This shaft cranks the engine. It slides 13.5 mm forward out of a sleeve, and its 9-tooth pinion meshes with a flywheel ring gear of 12 diametral pitch, 20 degrees. It cranks clockwise seen from the front.

Positions run rearward from the pinion's front face, at rest:
- Sleeve: its nose, 17.7 to 19.4 mm across, stops the pinion at 16. Its bore is 16.5 mm from 16 to 37. Its right-hand spline runs from 41 to 59.5: 16 teeth, module 0.8, 95.15 mm lead, 14.2 mm over the crests, 16.65 mm at the roots.
- Tail: passes a washer at 59.5, a spring and a cap, all bored 12.3 mm or more. A DIN 7993 A12 wire ring sits at 85.5.
- Solenoid ball: socket 8.1 mm across, full bore ending at 70, open to the rear.

A kick-back brings 98 N m, 10.9 kN across the pinion and 6.5 kN on the ring. Greased once, dusty. 100,000 a year.

Teeth, journal, spline and ring groove all need hard faces on a tough core, so the shaft is one piece of 16MnCr5, cold formed, turned, case-hardened and ground.

The journal is 16.45 mm, for 0.05 mm of play. Thrown forward, the pinion's middle is 22 mm from the sleeve's mouth, and the kick-back bends the journal to about 550 MPa.

A profile shift of 0.5 avoids undercut on nine teeth. The tips are 25 mm and the roots 16.8 mm, just above the journal, so a broach can pass over it. The pinion turns backward as it advances, so each tooth is chamfered on its trailing side.

The spline runs from 47 to 59 mm and keeps 4.5 mm in mesh at full stroke. The 13.5 mm neck in front of it, for the hob's run-out, is the weakest section: an estimated 0.9 of yield in the kick-back. The 12 mm tail has a groove of 0.6 mm radius for the ring.

The part in CadQuery (millimetres):

```python
"""Pinion shaft."""

from math import acos, atan, cos, degrees, pi, radians, sin, sqrt, tan
import cadquery as cq

EDGE, LEAD_CHAMFER = 0.3, 0.6
RUNNING_PLAY = 0.05
PRESSURE_ANGLE, DRILL_POINT = 20, 140
PINION_TEETH, PINION_MODULE, PINION_SHIFT = 9, 25.4 / 12, 0.5
PINION_D, PINION_ROOT_D, PINION_L = 25, 16.8, 16
PINION_FACE_D, PINION_NOSE, PINION_CORNER, PINION_HEEL = 18.8, 1.2, 1, 1.3
LEAD_IN_START, LEAD_IN_SIDE, LEAD_IN_DEPTH, LEAD_IN_VEE = 7.3, 2.2, 7.5, 60  # a vee falling at 45 degrees past each tooth's trailing side
CENTRE_MOUTH, CENTRE_ANGLE = 4.8, 60
CENTRE_D, CENTRE_DEPTH = 3, 5
SPLINE_TEETH, SPLINE_MODULE, SPLINE_SHIFT, HELIX = 16, 0.8, 0.9, 25
SPLINE_ROOT_D = SPLINE_MODULE * (SPLINE_TEETH / cos(radians(HELIX)) + 2 * SPLINE_SHIFT - 2.5)
LEAD = pi * SPLINE_MODULE * SPLINE_TEETH / sin(radians(HELIX))
SPLINE_Z = 47
SPLINE_END_Z = 59
BORE_D = 16.5
JOURNAL_D = BORE_D - RUNNING_PLAY
NECK_Z, NECK_D, NECK_R, SHAFT_FILLET = 39, 13.5, 1.5, 0.5  # the hob runs out in the neck
BALL_BORE, BALL_DEPTH = 8.1, 18  # for the solenoid's 5/16 in push ball
TAIL_D, SHAFT_L = 12, 88
CAP_Z = 79.5
CAP_DEPTH = 4
CAP_WEB = 1.5
CLIP_WIRE = 1
CLIP_GROOVE_R = 0.6
CLIP_SEAT_Z = CAP_DEPTH + CAP_WEB
CLIP_Z = CAP_Z + CLIP_SEAT_Z + CLIP_WIRE / 2


def polar(r, angle):
    return cq.Vector(r * cos(radians(angle)), r * sin(radians(angle)), 0)


def half_section(corners):
    """A face to revolve. Each corner is (diameter, z), with a third number for a chamfer, or a negative one for a radius."""
    points = [(d / 2, z) for d, z, *_ in corners]
    sketch = cq.Sketch().polygon(points + points[:1])
    for d, z, size in (c for c in corners if len(c) == 3):
        corner = sketch.reset().vertices(cq.selectors.NearestToPointSelector((d / 2, z, 0)))
        sketch = corner.chamfer(size) if size > 0 else corner.fillet(-size)
    return cq.Workplane("XZ").placeSketch(sketch.reset())


def drill_tip(d):
    return d / 2 / tan(radians(DRILL_POINT / 2))


def tooth_gap(teeth, module, shift, tip_d, root_d, backlash=0, helix=0):
    """The gap between two involute teeth, across the axis. It lies about +x, has a rounded root and opens past the tips."""
    slope, stretch = tan(radians(PRESSURE_ANGLE)), 1 / cos(radians(helix))
    pitch_r, tip_r, root_r, root_fillet = module * stretch * teeth / 2, tip_d / 2 + module / 20, root_d / 2, 0.3 * module
    base_r = pitch_r * cos(atan(slope * stretch))
    start_r = max(base_r, root_r + root_fillet)

    def involute(r):
        return tan(acos(base_r / r)) - acos(base_r / r)

    def half_angle(r):
        return degrees((pi / 2 - 2 * shift * slope + backlash / module) / teeth + involute(r) - involute(pitch_r))

    flank = [polar(r, half_angle(r)) for r in (start_r + (tip_r - start_r) * k / 4 for k in range(5))]
    foot, mouth = polar(root_r, half_angle(start_r) - degrees(root_fillet / root_r)), flank[-1] + cq.Vector(module, 0, 0)
    side = [
        cq.Edge.makeTangentArc(flank[0], flank[0] - flank[1], foot),
        cq.Edge.makeSpline(flank),
        cq.Edge.makeLine(flank[-1], mouth),
    ]
    root = cq.Edge.makeThreePointArc(cq.Vector(foot.x, -foot.y, 0), cq.Vector(root_r, 0, 0), foot)
    opening = cq.Edge.makeLine(mouth, cq.Vector(mouth.x, -mouth.y, 0))
    outline = [root, *side, opening, *(edge.mirror("XZ") for edge in reversed(side))]
    return cq.Face.makeFromWires(cq.Wire.assembleEdges(outline))


def pinion_gap():
    return tooth_gap(PINION_TEETH, PINION_MODULE, PINION_SHIFT, PINION_D, PINION_ROOT_D)


def spline_grooves(section, z0, z1, turn):
    """The right-hand grooves that cross z0 to z1; turn is the first one's angle, carried on to z = 0."""
    start, length = z0 - EDGE, z1 - z0 + 2 * EDGE
    groove = cq.Solid.extrudeLinearWithRotation(section, cq.Vector(0, 0, 0), cq.Vector(0, 0, length), 360 * length / LEAD)
    return cq.Workplane().newObject([
        groove.moved(cq.Location(cq.Vector(0, 0, start), cq.Vector(0, 0, 1), turn + 360 * (start / LEAD + k / SPLINE_TEETH)))
        for k in range(SPLINE_TEETH)])


half_vee = LEAD_IN_DEPTH / sqrt(1 / tan(radians(LEAD_IN_VEE / 2)) ** 2 - 1)

# Pinion, journal and tail
shaft = half_section([
    (0, 0), (PINION_FACE_D, 0), (PINION_D, PINION_NOSE, -PINION_CORNER), (PINION_D, PINION_L, PINION_HEEL), (JOURNAL_D, PINION_L, -SHAFT_FILLET),
    (JOURNAL_D, SPLINE_END_Z, LEAD_CHAMFER), (TAIL_D, SPLINE_END_Z, -SHAFT_FILLET), (TAIL_D, SHAFT_L, LEAD_CHAMFER), (0, SHAFT_L)]).revolve()

# Teeth, each with a lead-in
tooth_cut = cq.Solid.extrudeLinear(pinion_gap(), cq.Vector(0, 0, PINION_L + SHAFT_FILLET))
shaft = shaft.cut(
    cq.Workplane().polarArray(0, 180 / PINION_TEETH, 360, PINION_TEETH).eachpoint(lambda loc: tooth_cut.moved(loc)))
vee = cq.Wire.makePolygon([
    cq.Vector(LEAD_IN_START, -LEAD_IN_SIDE, 0),
    cq.Vector(LEAD_IN_START, -LEAD_IN_SIDE - half_vee, -LEAD_IN_DEPTH),
    cq.Vector(LEAD_IN_START, -LEAD_IN_SIDE + half_vee, -LEAD_IN_DEPTH)], close=True)
lead_in = cq.Solid.extrudeLinear(cq.Face.makeFromWires(vee), cq.Vector(LEAD_IN_DEPTH, 0, LEAD_IN_DEPTH))
shaft = shaft.cut(
    cq.Workplane().polarArray(0, 0, 360, PINION_TEETH).eachpoint(lambda loc: lead_in.moved(loc)))

# Neck, spline and clip groove
shaft = shaft.cut(
    half_section([(PINION_D, NECK_Z), (NECK_D, NECK_Z, -NECK_R), (NECK_D, SPLINE_Z, -NECK_R), (PINION_D, SPLINE_Z)]).revolve())
gap = tooth_gap(SPLINE_TEETH, SPLINE_MODULE, SPLINE_SHIFT, JOURNAL_D, SPLINE_ROOT_D, helix=HELIX)
shaft = shaft.cut(spline_grooves(gap, SPLINE_Z - NECK_R, SPLINE_END_Z, 0))
shaft = shaft.cut(
    cq.Workplane("XZ").moveTo((TAIL_D - CLIP_WIRE) / 2 + CLIP_GROOVE_R, CLIP_Z).circle(CLIP_GROOVE_R).revolve())

# Centre hole and ball bore, each with a mouth for the grinder's centre
for d, mouth_d, z, depth, way in (
    (CENTRE_D, CENTRE_MOUTH, 0, CENTRE_DEPTH, 1),
    (BALL_BORE, BALL_BORE + 2 * EDGE, SHAFT_L, BALL_DEPTH, -1),
):
    sink = (mouth_d - d) / 2 / tan(radians(CENTRE_ANGLE / 2))
    shaft = shaft.cut(half_section([
        (0, z), (mouth_d, z), (d, z + way * sink), (d, z + way * depth), (0, z + way * (depth + drill_tip(d)))]).revolve())

result = shaft
```
